- Ends the downward stroke of a robot's quill: it backs a rubber bumper that lands on a nut when the load falls.
- Datum: the quill's axis and the bumper's back face.
- Quill: 20 mm ground shaft. A round-wire snap ring, 2 mm thick, sits in a groove with its middle 11.9 mm above the datum.
- Bumper: 45 mm across its back, 20.5 mm bore, glued on.
- The landing pushes up with 6 kN, toward the ring.
- It is taken off to remove the robot's cover and must return to the same height.
- Open to view and to hands, above the cover.
- One per robot.

Could a clamp hold this alone? One M4 screw pulls about 3 kN and grips the shaft with roughly 1 kN, far from 6 kN. So the collar bears on the snap ring, and the clamp keeps it from rattling and holds its slit closed.

The bore has a 1.5 mm chamfer at the ring's end. It closes over the wire and hoops it, so the ring can't spring out of its groove under load. On this 45° seat the 6 kN also spreads the collar, with 6 / 2π, or about 1 kN, across the slit. The screw's 3 kN holds that, so it must be tight before the robot runs. The same seat brings the collar back to its height after service.

The body is 38 mm across and 12 mm thick. I choose 7075-T6 because the force reaches it through a thin wire on a narrow chamfer. It is milled from flat bar, since a lug 11 mm wide stands out on one side to 26 mm from the axis. The bore is reamed, then a 1.5 mm slit is cut through that side. The M4 screw crosses the slit 15 mm from the axis, with its head partly sunk. Two 3 mm holes pass through, 14.5 mm either side of the axis. Hands meet the outer edges, and left sharp these could cut, so both ends and the lug's two corners are chamfered by 0.4 mm. The slit and the holes are deburred once they are cut.

The model, in CadQuery:

```python
"""Stop collar."""

import cadquery as cq

CLEAR = {3: 3.4, 4: 4.5, 5: 5.5, 6: 6.6, 8: 9, 10: 11}  # ISO 273
COUNTERBORE = {3: 6.5, 4: 7.5, 5: 9.5, 6: 11, 8: 14.5}
QUILL_D = 20
COLLAR_D, COLLAR_T, COLLAR_LUG, COLLAR_LUG_W, COLLAR_HOLE_Y = 38, 12, 26, 11, 14.5
SLIT, CLAMP_X, CLAMP_SEAT = 1.5, 15, 5
RING_SEAT = 1.5
EDGE_BREAK = 0.4  # on the outer edges, which hands meet
HUB_H = 40


def clamp_cuts(heights, slit=SLIT, foot=0):
    """A slit on the +x side from its foot up, and across it a sunk M4 screw at each height."""
    cuts = cq.Workplane(origin=(0, 0, foot)).box(COLLAR_D, slit, HUB_H, centered=(False, True, False))
    for z in heights:
        across = cq.Workplane("XZ", origin=(CLAMP_X, 0, z))
        cuts = (
            cuts.union(across.circle(4 / 2).extrude(-COLLAR_D))
            .union(across.circle(CLEAR[4] / 2).extrude(CLAMP_SEAT))
            .union(across.workplane(offset=CLAMP_SEAT).circle(COUNTERBORE[4] / 2).extrude(COLLAR_D))
        )
    return cuts


collar = (
    cq.Workplane()
    .circle(COLLAR_D / 2)
    .extrude(COLLAR_T)
    .union(cq.Workplane().box(COLLAR_LUG, COLLAR_LUG_W, COLLAR_T, centered=(False, True, False)))  # a lug on the slit's side
    .edges("|Z")
    .filter(lambda e: 0 < e.Center().x < COLLAR_LUG - 1 and abs(e.Center().y) > 1)
    .fillet(3.5)
    .edges("<Z or >Z or (|Z and >X)")
    .chamfer(EDGE_BREAK)
)
collar = (
    collar.faces(">Z")
    .workplane(origin=(0, 0, 0))
    .cskHole(QUILL_D, QUILL_D + 2 * RING_SEAT, 90)  # the snap ring's seat
    .pushPoints([(0, side * COLLAR_HOLE_Y) for side in (-1, 1)])
    .hole(3)
    .cut(clamp_cuts([COLLAR_T / 2]))
)

result = collar
```
